Inside a camera drone, the battery slides in from behind and fills the middle of the hull. The flight electronics need a place above it. Datum: hull centre on the seam, z up, nose toward -y.

- Battery: 48 mm wide, top at z = 19.5, moving along y. A latch 16 mm wide stands on it from y = 44 rearward. The part should also guide the battery sideways.
- Fixing points: four bosses with tops at z = -25, at x = ±31.5, y = -40 and 32, for 2.2 mm tapping screws from above.
- To carry: a controller on a 23 x 38 mm foam pad at y = -17; a receiver, 30 x 19 mm, at y = -53; a compass, 13 x 14 mm, at (-18, 53).
- A GPS board with screws at (±17, 24) and parts 2.4 mm deep underneath, over a thin shield.
- Hull: its shell closes in toward the nose. At z = 22 it leaves about 28 mm on each side of the middle at y = -48, and 22 mm at y = -64.
- Load: about 50 g of boards, 3 g at landing.
- No magnetic material. 6,000 a year.

The load is only 0.05 x 9.81 x 3 = 1.5 N, so the shape matters more than strength. Moulded ABS, 1.6 mm thick, does it in one piece and leaves the compass alone.

The deck is a bridge. Its plate lies 0.7 mm over the battery, and four legs drop to the bosses. Their inner faces begin 24.6 mm from the middle, 0.6 mm from the battery's side, so they guide it as it slides. A notch 20 mm wide, open to the rear, lets the latch through. The front corners are cut back to clear the hull.

The legs lean out by 0.6° and narrow downward, and their feet turn outward. That lets the mould open straight up and down, and a screwdriver reach the feet from above. Two posts, 5 mm high, lift the GPS board clear of its shield. The other boards lie on the flat plate.

The part in FreeCAD (millimetres):

```python
"""Deck. A bridge over the battery, which guides it and carries controller, receiver, GPS and compass."""

import math
import FreeCAD as App
import Part
from FreeCAD import Vector

DRAFT = 1
SMALL_PILOT, SMALL_CLEAR, SMALL_BOSS = 1.8, 2.4, 4.6
LATCH_WIDTH = 17  # nominal; the latch itself is 16 wide
DECK_Z, DECK_T, DECK_HALF, DECK_FRONT, DECK_REAR, DECK_NOTCH, DECK_NOSE = 20.2, 1.6, 26.2, -64, 62, 42, (20, -48)
DECK_LEGS, DECK_LEG_W, DECK_FOOT_X, DECK_FOOT_Z = (-40, 32), 14, 31.5, -25
GPS_Y = 24
GPS_SCREW = 17
GPS_POST = 5
X, Y, Z = Vector(1, 0, 0), Vector(0, 1, 0), Vector(0, 0, 1)


def post(start, way, d, length, draft=0.0):
    """A boss or a hole of diameter d at its start, which widens by the draft."""
    if not draft:
        return Part.makeCylinder(d / 2, length, start, way)
    return Part.makeCone(d / 2, d / 2 + length * math.tan(math.radians(draft)), length, start, way)


def outline(points):
    return Part.Face(Part.makePolygon(points + points[:1]))


def round_corners(plate, radius):
    """Rounds the upright edges of a level plate."""
    return plate.makeFillet(radius, [e for e in plate.Edges if e.BoundBox.ZLength > DECK_T / 2])


DECK_SCREWS = [(hand * DECK_FOOT_X, y) for y in DECK_LEGS for hand in (1, -1)]
DECK_TOP = DECK_Z + DECK_T
GPS_POSTS = [(way * GPS_SCREW, GPS_Y) for way in (1, -1)]


def deck_leg_room(y):
    """The space between the drafted flanks of the legs at y, which narrows toward the feet."""
    top = DECK_LEG_W / 2
    bottom = top - (DECK_TOP - DECK_FOOT_Z) * math.tan(math.radians(DRAFT))
    flanks = [(y - top, DECK_TOP), (y + top, DECK_TOP), (y + bottom, DECK_FOOT_Z), (y - bottom, DECK_FOOT_Z)]
    return outline([Vector(-65, v, z) for v, z in flanks]).extrude(X * 130)


drop, lean = DECK_TOP - DECK_FOOT_Z, math.tan(math.radians(0.6))
inner = DECK_HALF - DECK_T

half = [(DECK_NOSE[0], DECK_FRONT), (DECK_HALF, DECK_NOSE[1]), (DECK_HALF, DECK_REAR)]
plan = half + [(-x, y) for x, y in half[::-1]]
deck = round_corners(outline([Vector(x, y, DECK_Z) for x, y in plan]).extrude(Z * DECK_T), 4)
notch = Part.makeBox(LATCH_WIDTH + 3, 30, DECK_T, Vector(-(LATCH_WIDTH + 3) / 2, DECK_NOTCH, DECK_Z))
deck = deck.cut(round_corners(notch, 3))

legs = []
for hand in (1, -1):
    for y in DECK_LEGS:
        foot = DECK_HALF + drop * lean
        side = [(inner, DECK_TOP), (DECK_HALF, DECK_TOP), (foot, DECK_FOOT_Z + DECK_T), (DECK_FOOT_X + 3, DECK_FOOT_Z + DECK_T), (DECK_FOOT_X + 3, DECK_FOOT_Z),
                (foot - DECK_T, DECK_FOOT_Z)]
        leg = outline([Vector(hand * x, y - DECK_LEG_W, z) for x, z in side]).extrude(Y * (2 * DECK_LEG_W))
        legs.append(leg.common(deck_leg_room(y)))

posts = [post(Vector(x, y, DECK_TOP + GPS_POST), Z * -1, SMALL_BOSS, GPS_POST, DRAFT) for x, y in GPS_POSTS]
part = deck.multiFuse(legs + posts).removeSplitter()

holes = [post(Vector(x, y, DECK_Z), Z, SMALL_PILOT, 9) for x, y in GPS_POSTS]
holes += [post(Vector(x, y, DECK_FOOT_Z), Z, SMALL_CLEAR, DECK_T) for x, y in DECK_SCREWS]

result = part.cut(holes)
Part.show(result)
```
